This piece closes six 84 mm cylinders, at x = 55.5 and every 97 from its front edge, over a joint 596 long from y = -66 to 114. Valves of 38 and 34 mm at y = 70, 22 either side of each cylinder, rise 8.7 mm above the joint, and each chamber needs about 83 cm³ here. M10 bolts stand at y = -54 and 102 by each cylinder, and at y = -32, 32 and 102 at x = 10, 104, 201, 298, 395, 492 and 586; at (395, 41.7) a distributor with a 24 mm pilot and its 10 mm shaft replace one. Water rises from the block through 12 mm holes at y = -52 and x = 104, 201, 298, 395 and 492, and through 10 mm holes at y = 102 and x = 174.5, 227.5, 368.5, 421.5 and 562.5. The head carries M14 plugs of 11 mm reach and a 38 mm water outlet at (77, 0) with M8 screws 39 either side. M8 screws on top hold the distributor at (395, 72) and the air-cleaner stay at (32, 98). The side at y = -66 takes M8 screws for the oil filter at x = 220 and 360, 26 mm above the joint, and for the coil at x = 430, 12 and 34 mm above it, and an M12 temperature sender at x = 471, 29 mm above it. Gas reaches 40 bar, water 0.5 bar; 100,000 a year.

Cast iron suits a hot, cored box at this volume, and only the two broad faces and the plug seats need milling. Each chamber is a pocket 10.5 mm deep that spans both valves and part of the bore: 7,950 mm² × 10.5 = 83 cm³. It leaves 1.8 mm above an open valve. The rest of the face stays flat over the piston.

The head is 49 mm high. Water fills it from 17.5 to 43 mm, which leaves 7 mm of iron over the chambers and 6 mm in the roof. Pillars of 21 mm round the 11 mm bolt holes carry the clamping force straight through the water space.

The plugs sit in 30 mm wells, 22 mm above the joint. That gives 11.5 mm of thread, so an 11 mm plug ends just short of the chamber's roof.

All six plugs stand at their cylinders' own x, midway between the valves, which puts the nearest valve rim 10.7 mm from the plug's axis, clear of its 14 mm thread. With a plug 15 mm off centre, the intake valve's rim would come within 2.2 mm of its axis. The open valve stops 2.3 mm below the plug's shell, but the side electrode hangs down about 3 mm, so only the plug's washer would keep the two apart.

CAD program (CadQuery, mm):

```python
"""Head."""

from math import acos, atan2, cos, hypot, pi, radians, sin, tan
import cadquery as cq

PITCH = {3: 0.5, 6: 1, 8: 1.25, 10: 1.5, 12: 1.75, 14: 1.25, 20: 2.5}
SPACING = 97
LENGTH = 596
LEFT = -66
RIGHT = 114
WALL = 6
CYLINDERS = [LENGTH / 2 + SPACING * (i - 2.5) for i in range(6)]
GAPS = [x + SPACING / 2 for x in CYLINDERS[:-1]]
MAINS = [CYLINDERS[0] - SPACING / 2, GAPS[1], GAPS[3], CYLINDERS[-1] + SPACING / 2]
CAM_Y = 70
VALVES = [(x + 22 * side, "intake" if side * (-1) ** i > 0 else "exhaust", i) for i, x in enumerate(CYLINDERS) for side in (-1, 1)]
SKEW_MODULE = 1.25
SKEW_TEETH = 16
SKEW_R = SKEW_MODULE * SKEW_TEETH / cos(pi / 4) / 2
DRIVE_X = MAINS[2]
DRIVE_Y = CAM_Y - 2 * SKEW_R
HEAD_H = 49
CHAMBER_H = 10.5
PLUG_SEAT = 22
PLUG_Y = 50
PLUG_WELL = 30
PLUGS = CYLINDERS  # midway between the valves, so that no open valve passes under an electrode
STATIONS = [10, *GAPS, LENGTH - 10]
HEAD_BOLTS = ([(x, -54) for x in CYLINDERS] + [(x, y) for x in STATIONS for y in (-32, 32) if x != DRIVE_X or y < 0]
              + [(x, 102) for x in STATIONS + CYLINDERS])
WATER_HOLES = [(x, -52) for x in GAPS]
SEAT_WATER = [(x, 102) for x, kind, i in VALVES if kind == "exhaust" and i]  # none by the first exhaust valve, where the water pump feeds the block
OUTLET_X = 77
OUTLET_D = 38
OUTLET_BOLT = 39
DISTRIBUTOR_BOLT, DISTRIBUTOR_PILOT, SENDER = (DRIVE_X, 72), 24, (471, 29)
FILTER_X = 290
FILTER_Z = 26
FILTER_BOLTS = (FILTER_X - 70, FILTER_X + 70)
COIL_BOLTS = [(430, 12), (430, 34)]
STAY_X = 32
STAY_Y = 98


def hull(*circles):
    """The outline of a string drawn anticlockwise round circles (u, v, r)."""
    pairs = list(zip(circles, circles[1:] + circles[:1]))
    turns = [atan2(b[1] - a[1], b[0] - a[0]) - acos((a[2] - b[2]) / hypot(b[0] - a[0], b[1] - a[1])) for a, b in pairs]
    on = lambda c, t: (c[0] + c[2] * cos(t), c[1] + c[2] * sin(t))
    string = cq.Workplane("XY").moveTo(*on(circles[0], turns[0]))
    for (a, b), t, after in zip(pairs, turns, turns[1:] + turns[:1]):
        string = string.lineTo(*on(b, t)).threePointArc(on(b, t + (after - t) % (2 * pi) / 2), on(b, after))
    return string.close()


def level(z):
    return cq.Workplane("XY", origin=(0, 0, z))


def pegs(places, d, z, length):
    return level(z).pushPoints(places).circle(d / 2).extrude(length)


def copies(plane, places, solid):
    """The solid, repeated at each place on a workplane."""
    return plane.pushPoints(places).eachpoint(lambda loc: solid.moved(loc), True)


def drill(d, depth, tap=False):
    """The room that a hole takes below its workplane, with the drill's point."""
    core = (d - PITCH[d]) / 2 if tap else d / 2
    deep = depth + (3 * PITCH[d] if tap else 0)
    thread = [(d / 2, -depth), (core, -depth)] if tap else []
    return (
        cq.Workplane("XZ")
        .polyline([(0, 0), (d / 2, 0), *thread, (core, -deep), (0, -deep - core * tan(radians(31)))])
        .close()
        .revolve(360, (0, 0, 0), (0, 1, 0))
        .val()
    )


def deck(inset, z0, z1):
    return (
        cq.Workplane("XY", origin=(LENGTH / 2, (LEFT + RIGHT) / 2, z0))
        .rect(LENGTH - 2 * inset, RIGHT - LEFT - 2 * inset)
        .extrude(z1 - z0)
        .edges("|Z")
        .fillet(10 - inset)
    )


def chamber(x):
    return (
        hull((x, 6, 30), (x + 22, CAM_Y, 22), (x - 22, CAM_Y, 22))
        .extrude(CHAMBER_H + 4)
        .faces(">Z")
        .edges()
        .fillet(3)
        .translate((0, 0, -4))
    )


def head_body():
    head = deck(0, 0, HEAD_H).faces(">Z").edges().fillet(5)
    boss = cq.Solid.makeCone(18 / 2, 23 / 2, 12)
    head = head.union(copies(level(HEAD_H - 12), [(x, y) for x, y in HEAD_BOLTS if y < -50], boss))
    for x in (111, 510):
        pad = (
            cq.Workplane("XZ", origin=(0, LEFT + 1, 0))
            .polyline([(x - 11, 2), (x + 11, 2), (x + 14, 18), (x - 14, 18)])
            .close()
            .extrude(7)
        )
        head = head.union(pad)
    for x in CYLINDERS:
        head = head.cut(chamber(x))
    well = cq.Solid.makeCone(PLUG_WELL / 2, (PLUG_WELL + 3) / 2, HEAD_H - PLUG_SEAT)
    return head.cut(copies(level(PLUG_SEAT), [(x, PLUG_Y) for x in PLUGS], well))


def head_cores():
    """The water jacket."""
    return (
        deck(WALL, CHAMBER_H + 7, HEAD_H - WALL)
        .cut(pegs(HEAD_BOLTS + [DISTRIBUTOR_BOLT, (STAY_X, STAY_Y)], 21, 0, HEAD_H))
        .cut(pegs([(x, PLUG_Y) for x in PLUGS], 42, 0, HEAD_H))
        .cut(pegs([(DRIVE_X, DRIVE_Y)], 42, 0, HEAD_H))
        .cut(pegs([(OUTLET_X + s * OUTLET_BOLT, 0) for s in (-1, 1)], 18, 0, HEAD_H))
        .cut(level(0).pushPoints([(x, LEFT + 12) for x in (*FILTER_BOLTS, COIL_BOLTS[0][0])]).rect(20, 24).extrude(HEAD_H))
        .cut(level(0).center(SENDER[0], LEFT + 6.5).rect(22, 13).extrude(HEAD_H))
        .union(pegs([(OUTLET_X, 0)], OUTLET_D, 30, 27))
        .union(pegs(SEAT_WATER, 10, -8, 30))
        .union(pegs(WATER_HOLES, 14, -8, 30))
    )


top = level(HEAD_H)
side = cq.Workplane("XZ", origin=(0, LEFT, 0))

HEAD_HOLES = [
    (top, HEAD_BOLTS, drill(11, HEAD_H + 1)),
    (top, [(DRIVE_X, DRIVE_Y)], drill(12, HEAD_H + 1)),
    (top, [(DRIVE_X, DRIVE_Y)], drill(DISTRIBUTOR_PILOT, 12)),
    (level(PLUG_SEAT), [(x, PLUG_Y) for x in PLUGS], drill(14, 14, tap=True)),  # M14 x 1.25 spark plug seats
    (top, [DISTRIBUTOR_BOLT, (STAY_X, STAY_Y), (OUTLET_X - OUTLET_BOLT, 0), (OUTLET_X + OUTLET_BOLT, 0)], drill(8, 16, tap=True)),
    (side, [(x, FILTER_Z) for x in FILTER_BOLTS] + COIL_BOLTS, drill(8, 15, tap=True)),
    (side, [SENDER], drill(12, 17, tap=True)),
]

casting = head_body().cut(head_cores())
for plane, places, tool in HEAD_HOLES:
    casting = casting.cut(copies(plane, places, tool))

result = casting
```
